Your part joins a robot joint's gear to the next link. Zero is the face between flange and link; plus points into the joint.

The link has a centring bore of 112 mm, 5 deep. Ten M5 hexagon screws already stand in it, on a 98 circle, every 30° except 0 and 180°. Their captive washers are 9 across, and each pulls 5.5 kN. They can be reached only from the side, behind the flange, where the joint's fixed face lies at +12. An M3 screw in the rim at 0° sets the angle.

The gear's face lies at +9, with a 70 mm bore, 1 deep, and sixteen holes on a 77 circle, the first at 11.25°, that lead to M4 threads starting at +19. A 25 mm shaft ends at +3.2 and needs a 25 × 32 × 4 seal. A wire tube's disc, 46 across and 2.5 thick, with four M3 screws on a 38 circle, must lie clear of the link.

207 N·m peak. The arm's earth passes through the flange, from link to gear. 4,500 a year.

Since the screws are already in place, the flange has keyholes. Their 10 mm eyes pass the washers, a 12° twist brings the 5.5 mm slots under them, and a spanner does the rest. The rim is 6 mm thick, which leaves 6 mm behind it for heads and spanner.

At a slot's closed end, a 9 mm washer bears on about 29 mm². At 5.5 kN that is 192 MPa on average, and more along the edges, where the washer bends into the slot. 6061-T6 yields at 276, which leaves little to spare, so I take 7075-T6, at about 500.

The face is relieved by 0.2 mm inside 82 mm diameter, so the coupling bears round its screws and not in the middle. The tube's disc sits in a recess, level with that relief. The sixteen M4 heads are sunk 4.2 mm. A 69.96 mm spigot centres the flange on the gear, and a bore from behind holds the shaft seal.

It is turned, its keyholes and screw holes are milled, and it is anodised, with the faces that bear on link and gear masked: they stay bare to pass the earth.

The model, in CadQuery:

```python
"""Large output flange. Its face to the link, the brief's zero, lies at z = -79.5; +z points into the joint."""

import math
import cadquery as cq

SLIP = 0.04
EASY = 0.1  # pilots that are joined by hand
LEAD = 0.4  # lead-in chamfer
RELIEF = 0.2  # of an output flange's middle and of the tube flange in it, so that the coupling bears round its screws alone
LIP_WALL = 2
TWIST = 12  # from the wide to the narrow end of a keyhole
COUPLING_ANGLES = [a for a in range(0, 360, 30) if a % 180]

neck, face, plate, hub = 58, -79.5, 6, 9
coupling_r, coupling_clear, eye = 49, 5.5, 10
clock, clock_pitch, clock_drill, clock_at = 3, 0.5, 2.5, 3.5
ribs_middle = 41
spline_r, pilot = 42.5, 35
out_r, out_count, out_clear, out_sink, sunk = 38.5, 16, 4.5, 7.5, 4.2
shaft_end = 25
nose_seal_d, nose_seal_t = 32, 4
tube_flange, tube_t, tube_screw_r, tube_screw = 23, 2.5, 19, 3

# the stack along a module's axis, from the output face to the cap
spigot = neck - LIP_WALL
tube_face = face + RELIEF
tube_seat = tube_face + tube_t
spline = face + hub
nose_seal = spline - 1.5 - nose_seal_t


def polar(r, degrees):
    return r * math.cos(math.radians(degrees)), r * math.sin(math.radians(degrees))


def chamfered(points):
    """A closed outline of (r, z) corners; a third number chamfers its corner."""
    out = []
    for k, (r, z, *size) in enumerate(points):
        for other in (points[k - 1], points[(k + 1) % len(points)]) if size else ():
            share = size[0] / math.hypot(other[0] - r, other[1] - z)
            out.append((r + (other[0] - r) * share, z + (other[1] - z) * share))
        if not size:
            out.append((r, z))
    return out


def tapped(d, depth):
    """A blind thread that runs down from z = 0, with the tap drill's run-out and point."""
    core, end = clock_drill / 2, depth + 1.6 * clock_pitch
    return (
        cq.Workplane("XZ")
        .polyline([(0, 0), (d / 2, 0), (d / 2, -depth), (core, -depth), (core, -end), (0, -end - 0.6 * core)])
        .close()
        .revolve(360, (0, 0), (0, 1))
    )


def keyholes():
    """Ten keyhole slots and the clocking thread of a flange whose face lies on z = 0."""
    r_in, r_out = coupling_r - coupling_clear / 2, coupling_r + coupling_clear / 2
    keyhole = (
        cq.Workplane("XY")
        .moveTo(r_in, 0)
        .threePointArc(polar(r_in, TWIST / 2), polar(r_in, TWIST))
        .lineTo(*polar(r_out, TWIST))
        .threePointArc(polar(r_out, TWIST / 2), (r_out, 0))
        .threePointArc((coupling_r, -coupling_clear / 2), (r_in, 0))
        .close()
        .extrude(plate)
        .union(cq.Workplane("XY").moveTo(*polar(coupling_r, TWIST)).circle(eye / 2).extrude(plate))
    )
    cuts = tapped(clock, 7).rotate((0, 0, 0), (0, 1, 0), 90).translate((spigot, 0, clock_at))
    for a in COUPLING_ANGLES:
        cuts = cuts.union(keyhole.rotate((0, 0, 0), (0, 0, 1), a))
    return cuts


seal, clear, relief = nose_seal_d / 2, shaft_end / 2 + 0.5, pilot - 3
output_flange_profile = [
    (tube_flange, tube_face, 0.3),
    (ribs_middle - RELIEF, tube_face),
    (ribs_middle, face),
    # centring rim, and the neck behind it
    (spigot - EASY / 2, face, LEAD),
    (spigot - EASY / 2, face + plate),
    (spline_r - 0.2, face + plate),
    (spline_r - 0.2, spline),
    (pilot - SLIP / 2, spline),
    (pilot - SLIP / 2, spline + 0.9, 0.3),
    (relief, spline + 0.9),
    (relief, spline - 1),
    (seal, spline - 1, LEAD),
    (seal, nose_seal),
    (clear, nose_seal),
    (clear, tube_seat),
    (tube_flange, tube_seat),
]

flange = (
    cq.Workplane("XZ")
    .polyline(chamfered(output_flange_profile))
    .close()
    .revolve(360, (0, 0), (0, 1))
    .cut(keyholes().translate((0, 0, face)))
)

link_side = cq.Workplane("YX", origin=(0, 0, face))
flange = (
    flange.copyWorkplane(link_side)
    .polarArray(out_r, 180 / out_count, 360, out_count)
    .cboreHole(out_clear, out_sink, sunk)
)
flange = (
    flange.copyWorkplane(link_side)
    .polarArray(tube_screw_r, 0, 360, 4)
    .hole(tube_screw)
)

result = flange
```
